This gear passes the drive from a countershaft to the axle of a small cutting tractor.

- Mates with a 27-tooth spur gear, module 1.5, 20 degrees, 12 mm wide, at 33.75 mm between centres.
- Sits on a 10 mm shaft that has a flat, 1 mm deep and 10 mm long.
- Measured from the thrust face of the shaft's bush, the mating teeth lie 2 to 14 mm inward and the flat 14 to 24 mm inward.
- Runs against that thrust face, 16 mm across. Its place on the shaft must be adjustable, because it sets the shaft's end play of 0.1 mm.
- Torque 0.66 N m when the wheels slip, in both directions, at under 5 rpm.
- Greased, in a closed case.
- 3,000 a year.

Centre distance and module leave 2 x 33.75 / 1.5 - 27 = 18 teeth. The tooth force is 0.66 / 0.0135 = 49 N, so plain C45 needs no hardening at this speed.

The blank is turned with its hub, and the teeth are hobbed. The hub is 22 mm across, smaller than the 23.25 mm tooth root, so the hob runs out over it.

- The teeth are 14 mm wide. With 0.1 mm of end play they start level with the mating gear's inner edge and overlap its outer edge by 1.9 mm.
- Their outer end face is also the thrust face, so no separate collar is needed.
- The hub is 10 mm long and has one M6 thread through its 6 mm wall. A set screw there bears on the shaft's flat and carries the torque. Eased, it lets the pinion slide against a feeler gauge before it is locked.

CAD program (FreeCAD, mm):

```python
"""Spur pinion. Z runs outward to the bush, from the inner end of the teeth; the face that runs against the bush is at z = 14."""

import FreeCAD as App
import Part
from FreeCAD import Vector
from math import acos, cos, degrees, pi, radians, sin, tan

UP = Vector(0, 0, 1)
FORE = Vector(-1, 0, 0)
PITCH = {6: 1}
LEAD_IN = 0.4


def stepped(start, *steps, chamfer=0.5):
    """Turned outline (diameter, z) from steps of (diameter, length), chamfered at both ends."""
    points, z = [], start
    for d, length in steps:
        points += [(d, z), (d, z + length)]
        z += length
    (first, _), (last, _) = points[0], points[-1]
    return [(first - 2 * chamfer, start), (first, start + abs(chamfer)), *points[1:-1], (last, z - abs(chamfer)), (last - 2 * chamfer, z)]


def bored(start, *steps):
    """The same for a bore, with a lead-in at both ends."""
    return stepped(start, *steps, chamfer=-LEAD_IN)


def polar(radius, angle, z=0):
    return Vector(radius * cos(radians(angle)), radius * sin(radians(angle)), z)


MODULE = 1.5
TEETH = 18
WIDTH = 14
BACKLASH = 0.12
COUNTER_D = 10
HUB_D = 22
HUB_L = 10

PITCH_RADIUS = MODULE * TEETH / 2
TIP_DIAMETER = 2 * (PITCH_RADIUS + MODULE)


def turned(outside, inside=None, at=Vector(0, 0, 0), along=UP):
    """A revolve of outlines (diameter, z); without inside it is solid."""
    inside = inside or [(0, outside[0][1])]
    corners = [at + along * z + Vector(0, d / 2, 0) for d, z in [*outside, *reversed(inside)]]
    solid = Part.Face(Part.makePolygon(corners + corners[:1])).revolve(at, along, 360)
    if solid.Volume < 0:
        solid.reverse()
    return solid


def drilled(at, along, d, depth, tap):
    """A tapped hole with its lead-in, core and drill point."""
    core, sink = d - PITCH[d], d + 2 * LEAD_IN
    profile = [(sink, 0), (d, LEAD_IN), (d, tap), (core, tap), (core, depth), (0, depth + 0.3 * core)]
    return turned(profile, None, at, along)


def hobbed(start):
    """The gaps between involute teeth of 20 degrees, from z = start; one tooth points along +X."""
    pressure = radians(20)
    base, root, over = PITCH_RADIUS * cos(pressure), PITCH_RADIUS - 1.25 * MODULE, TIP_DIAMETER / 2 + 0.1
    half_tooth = (MODULE * pi / 2 - BACKLASH) / (2 * PITCH_RADIUS) + tan(pressure) - pressure
    radii = [base + (over - base) * step / 4 for step in range(5)]
    # the first radius is the base circle itself, where the involute starts
    flank = [(base, degrees(half_tooth))]
    flank += [(r, degrees(half_tooth - tan(acos(base / r)) + acos(base / r))) for r in radii[1:]]
    foot = flank[0][1]

    edges = []
    for tooth in range(TEETH):
        here, following = (360 * (tooth + step) / TEETH for step in (0, 1))
        rising = [polar(r, here - angle, start) for r, angle in flank]
        falling = [polar(r, here + angle, start) for r, angle in reversed(flank)]
        root_in, root_out = polar(root, here - foot, start), polar(root, here + foot, start)
        rise, fall = Part.BSplineCurve(), Part.BSplineCurve()
        rise.interpolate(rising)
        fall.interpolate(falling)
        edges += [
            Part.LineSegment(root_in, rising[0]).toShape(),
            rise.toShape(),
            Part.LineSegment(rising[-1], falling[0]).toShape(),
            fall.toShape(),
            Part.LineSegment(falling[-1], root_out).toShape(),
            Part.LineSegment(root_out, polar(root, following - foot, start)).toShape(),
        ]
    teeth = Part.Face(Part.Wire(edges)).extrude(Vector(0, 0, WIDTH))
    return Part.makeCylinder(over + 1, WIDTH, Vector(0, 0, start)).cut(teeth)


# Outside and inside of a wheel whose teeth start at z = 0, with its hub below
blank = turned(
    stepped(-HUB_L, (HUB_D, HUB_L), (TIP_DIAMETER, WIDTH), chamfer=0.4),
    bored(-HUB_L, (COUNTER_D, HUB_L + WIDTH)),
)
hub_hole = drilled(Vector(HUB_D / 2, 0, -HUB_L / 2), FORE, 6, HUB_D / 2, tap=HUB_D / 2 - 1.5)

pinion = blank.cut(hobbed(0)).cut(hub_hole)

result = pinion
Part.show(result)
```
